Back half of a 480 V, 15 A three-pole breaker; it carries the live parts. Datum: back face, load end, centre line (x across, y up, z forward, mm).
- Panel screws M4: x ±17.45, y 18.25 and 142.05; half-round ways at x ±52.35.
- Poles: x 0, ±34.9. Lugs 16 x 14 at y 12.2 and 148.1, on straps at z 22–24; torque 4 N m. M4 screws from behind: at y 12.2 through the base; at y 148.1 through the strap only, before it goes in, so that washer and head stand 4.1 below it.
- Shafts through all poles: Ø11 at y 73, z 18; Ø6 at y 43.5, z 40.8.
- M3 screws from behind: four frame feet, 11 long (x ±5.5, y 58 and 86, z 7), line straps (y 106.8, z 7), heaters (1.8 left of pole, y 37.5, z 7.5).
- Arc chutes 25 wide, y 110.7–133.4; gas leaves upward.
- Insulating back shield, 1.5 thick, glued in flush: 98 wide, y 23.5–133, with a tab 22 wide at each pole up to y 156. It keeps the live M3 heads and the exhaust off the panel.
- Cover: meets at z 54, laps 8 inside; 3.5 tapping screws at x ±17.45, y 7.8 and 152.5.
- 60,000 a year; moulds open straight.

The base must insulate, stand an arc and hold screws beside warm metal, so it is compression moulded in BMC, which does not melt. The pole rooms draw forward and the recesses of the back draw backward, mostly with 0.6° of draft; core and cavity meet in the vents.

Partitions 5.7 thick part the poles. Their bearings are slots open to the front, so the shafts drop in and no side core is needed. The Ø6 shaft's slot has one 30° flank, down which it swings.

Each lug seat narrows from 16.5 to 16.25, so a 16 wide lug turns only slightly before its corners bear: 4,000 N mm over 14 is about 290 N a side. Screw seats at z 5 leave 2 mm of floor under straps and frame. Small bosses lift the heaters 0.5 off the floor. Nests 1.5 deep locate the frame's feet. Behind each chute a flue 22 wide leads the gas down to a channel in the back, which opens at the top end.

The part in build123d (millimetres):

```python
"""Base."""

from math import radians, tan
from build123d import *

CUT = Mode.SUBTRACT
LENGTH = 160.3
WIDTH = 104.8
PITCH = 34.9
POLES, PARTITIONS = (-PITCH, 0, PITCH), (-PITCH / 2, PITCH / 2)
DRAFT, END_WIDTH = 0.6, 104.4
SEAM = 54
FACE_Y = (27.2, 119.7)
TOP_STEP_Y = 135.6
WINDOW_W = 17.6
LUG_Y = 12.2
MOUTH_W = 17
MOUNT_Y = 18.25
MOUNT_D = 5.2
COVER_SCREW_Y = 7.8
FLOOR, SHELF, SCREW_SEAT, TERMINAL_SEAT, PILOT_D, PILOT_DEPTH = 7, 22, 5, 18.5, 3, 14
REAR_CHANNEL, REAR_CHANNEL_W, LUG_SEAT_W, LUG_SEAT_H, WELL_D = 15, 18.4, 16.5, 12, 8.6
CHANNELS, CHANNEL_Y = (26.8, 31.6, 26.8), (25, 107.5)
ARC_ROOM_W, ARC_ROOM_Y, FLUE_W, SCREEN_Y = 26.6, (110, 134), 22, (138.2, 140.6)
TONGUE_W, TONGUE_H, LUG_TONGUE_X, LUG_TONGUE_Y = 1.9, 2.8, 11.5, (3, 24.9)  # labyrinths in the seam
LAP_W, LAP_Y, INNER_SEAM, LAP_GAP = 101.2, (22.7, 136.3), 46, 0.25  # the cover reaches into the base all round the poles
WALL_W = PITCH - (CHANNELS[0] + CHANNELS[1]) / 2
WALL_X = (CHANNELS[1] + WALL_W) / 2
SHIELD_W, SHIELD_Y, SHIELD_TAB_Y, SHIELD_T = 98, (23.5, 133), 156, 1.5  # keeps live screw heads and exhaust off the panel
STRAP_END = 5.2
HEATER_END = 19.5
HEATER_RISER = 26.5
HEATER_T = 1.5
HEATER_Z = 7.5
HEATER_BOSS = 7
LOAD_SCREW = 37.5
LINE_SCREW = 53.5
LOOP_W = 19
BIMETAL_W = 12
BIMETAL_X = -1.8
SHEET = 1.5
PLAY = 0.15
FRAME_W = 23.6
FOOT_Y, FOOT_L, FOOT_SCREW_X, FOOT_TOE = (58, 86), 11, 5.5, 4.5
CROSSBAR_AXIS = Vector(73, 18)
TRIP_AXIS = Vector(43.5, 40.8)
CROSSBAR_D = 11
TRIP_BAR_D = 6
BACK_SCREW = (3, 6, 5.6, 2.4)
LUG_SCREW, TERMINAL_SCREW = (4, 8, 8, 3.1), (4, 12, 8, 3.1)
LUG_WASHER = (4.3, 9, 1)


def both_ends(xs, y):
    return [(x, end) for end in (y, LENGTH - y) for x in xs]


LUGS = both_ends(POLES, LUG_Y)
LOAD_LUGS, LINE_LUGS = LUGS[:3], LUGS[3:]
COVER_SCREWS = both_ends(PARTITIONS, COVER_SCREW_Y)
MOUNTS = both_ends((-1.5 * PITCH, *PARTITIONS, 1.5 * PITCH), MOUNT_Y)
LUG_TONGUES = [x + side * LUG_TONGUE_X for x in POLES for side in (-1, 1)]
TONGUES = (((-WALL_X, WALL_X), LAP_Y[0] + 1, LAP_Y[1] - 1, INNER_SEAM + LAP_GAP), (LUG_TONGUES, *LUG_TONGUE_Y, SEAM),
           (LUG_TONGUES, LENGTH - LUG_TONGUE_Y[1], LENGTH - LUG_TONGUE_Y[0], SEAM))
HEATER_SCREWS = [(x + BIMETAL_X, LOAD_SCREW) for x in POLES]
BACK_SCREWS = (HEATER_SCREWS + [(x, LENGTH - LINE_SCREW) for x in POLES]
               + [(x, y) for x in (-FOOT_SCREW_X, FOOT_SCREW_X) for y in FOOT_Y])


def block(width, ys, zs, xs=(0,), corner=0, mode=Mode.ADD, draft=DRAFT):
    """Pads or pockets that narrow from the first level of zs to the second."""
    with BuildSketch(Plane.XY.offset(zs[0])) as plan:
        with Locations([(x, sum(ys) / 2) for x in xs]):
            Rectangle(width, ys[1] - ys[0])
        if corner:
            fillet(plan.vertices(), corner)
    faces = [face if zs[1] > zs[0] else -face for face in plan.sketch.faces()]
    extrude(faces, abs(zs[1] - zs[0]), taper=draft, mode=mode)


def cored(d, places, zs, mode=CUT, draft=DRAFT):
    """Round holes or bosses that narrow from the first level of zs to the second."""
    height = abs(zs[1] - zs[0])
    with Locations([(x, y, sum(zs) / 2) for x, y in places]):
        if draft:
            Cone(d / 2, d / 2 - height * tan(radians(draft)), height, rotation=(180 * (zs[1] < zs[0]), 0, 0), mode=mode)
        else:
            Cylinder(d / 2, height, mode=mode)


def cross_holes(d, *centres, length=WIDTH):
    with Locations([(0, *tuple(centre)[:2]) for centre in centres]):
        Cylinder(d / 2, length, rotation=(0, 90, 0), mode=CUT)


JOURNALS = ((CROSSBAR_AXIS, CROSSBAR_D / 2 + PLAY, DRAFT), (TRIP_AXIS, TRIP_BAR_D / 2 + PLAY, 30))  # the trip bar swings in over a slope


def bearing_slot(axis, r, slope, width, start, gap, mode):
    """The way down to a bearing in each partition, from start above the axis; fingers on the cover fill it."""
    for x in (-WALL_X, WALL_X):
        sections = []
        for rise in (start, INNER_SEAM + LAP_GAP - axis.Y):
            near, far = (rise * tan(radians(angle)) for angle in (DRAFT, slope))
            with BuildSketch(Plane((x, axis.X + (far - near) / 2, axis.Y + rise))) as section:
                Rectangle(width + 2 * near, 2 * (r - gap) + near + far)
            sections.append(section.sketch.face())
        loft(sections, ruled=True, mode=mode)


def wire_mouths(mode):
    block(MOUTH_W, (-2, LENGTH + 2), (SEAM, SHELF), POLES, 0, mode, 3.5)


def rear_channels(mode):
    """At the load end they lead to the terminal screws; at the line end they open into the flues, and vent the arc upward."""
    for ys in ((-REAR_CHANNEL, HEATER_END), (ARC_ROOM_Y[1] + 0.5, LENGTH + REAR_CHANNEL)):
        block(REAR_CHANNEL_W, ys, (0, REAR_CHANNEL), POLES, 2, mode, 3)
    cored(LUG_WASHER[1] + 0.6, LOAD_LUGS, (REAR_CHANNEL, TERMINAL_SEAT), mode)


def shield_outline(gap):
    with BuildSketch() as plan:
        with Locations((0, sum(SHIELD_Y) / 2)):
            Rectangle(SHIELD_W + 2 * gap, SHIELD_Y[1] - SHIELD_Y[0] + 2 * gap)
        with Locations([(x, SHIELD_Y[1]) for x in POLES]):
            Rectangle(FLUE_W + 2 * gap, 2 * (SHIELD_TAB_Y - SHIELD_Y[1] + gap))
        fillet(plan.vertices(), 1.5)
    return plan.sketch


with BuildPart() as base:
    block(END_WIDTH, (0, LENGTH), (SEAM, 0))
    block(WIDTH, (FACE_Y[0], TOP_STEP_Y), (SEAM, 0))
    # the rebate for the cover, pole channels, ways for the line straps, arc rooms and the flues behind them
    block(LAP_W, LAP_Y, (SEAM, INNER_SEAM), corner=2, mode=CUT)
    for x, width in zip(POLES, CHANNELS):
        block(width, CHANNEL_Y, (INNER_SEAM, FLOOR), [x], 2, CUT)
    block(LOOP_W + 1.2, (CHANNEL_Y[1] - 1, ARC_ROOM_Y[0] + 1), (INNER_SEAM, FLOOR), POLES, 0, CUT)
    block(ARC_ROOM_W, ARC_ROOM_Y, (INNER_SEAM, FLOOR), POLES, 1, CUT)
    block(FLUE_W, (ARC_ROOM_Y[1] - 1, SCREEN_Y[1] + LAP_GAP), (SEAM, FLOOR), POLES, 0, CUT)
    # lug chambers, whose ends take the pull of the wires and whose narrow seats the torque of the wire screws
    block(WINDOW_W, (STRAP_END - 0.8, LENGTH - STRAP_END + 0.8), (SEAM, SHELF + LUG_SEAT_H), POLES, 0, CUT)
    block(LUG_SEAT_W, (STRAP_END - 0.35, LENGTH - STRAP_END + 0.35), (SHELF + LUG_SEAT_H, SHELF), POLES, 0, CUT)
    wire_mouths(CUT)
    rear_channels(CUT)
    cored(TERMINAL_SCREW[0] + 0.5, LOAD_LUGS, (SHELF, TERMINAL_SEAT))
    cored(LUG_WASHER[1] + 0.8, LINE_LUGS, (SHELF, SHELF - LUG_WASHER[2] - LUG_SCREW[3] - 0.6))
    # room for the heaters, the bosses that keep their warmth off the floor, and the nests of the frame's feet
    block(BIMETAL_W + 0.5, (HEATER_END - 0.5, HEATER_RISER), (SHELF, SHELF - HEATER_T - 0.4), [x for x, _ in HEATER_SCREWS], 0, CUT)
    cored(HEATER_BOSS, HEATER_SCREWS, (FLOOR, HEATER_Z), Mode.ADD)
    block(CHANNELS[1], (FOOT_Y[0] - FOOT_L / 2 - 3, FOOT_Y[1] + FOOT_L / 2 + 3), (FLOOR, FLOOR + SHEET))
    nest_x = FOOT_SCREW_X - FOOT_TOE - PLAY + FRAME_W / 4 + 0.5
    for y in FOOT_Y:
        block(FRAME_W / 2 + 1, (y - FOOT_L / 2 - PLAY, y + FOOT_L / 2 + PLAY), (FLOOR + SHEET, FLOOR), (-nest_x, nest_x), 0, CUT)
    # grooves and bearings in the partitions
    for xs, start, end, z in TONGUES:
        block(TONGUE_W + 0.5, (start - 0.3, end + 0.3), (z, z - TONGUE_H - 0.3), xs, 0, CUT)
    for axis, r, slope in JOURNALS:
        bearing_slot(axis, r, slope, 2 * WALL_W, 0, 0, CUT)
        cross_holes(2 * r, axis, length=2 * PITCH)
    # panel holes, whose outer halves are the side grooves, and the seats of the screws and the shield
    cored(MOUNT_D + 1.1, MOUNTS, (0, SEAM))
    cored(PILOT_D, COVER_SCREWS, (SEAM, SEAM - PILOT_DEPTH), draft=0)
    cored(9, COVER_SCREWS, (0, SEAM - PILOT_DEPTH - 4))  # coring
    extrude(shield_outline(0.3), SHIELD_T, mode=CUT)
    cored(WELL_D, BACK_SCREWS, (0, SCREW_SEAT))
    cored(BACK_SCREW[0] + 0.6, BACK_SCREWS, (SCREW_SEAT, HEATER_Z), draft=0)

result = base.part
```
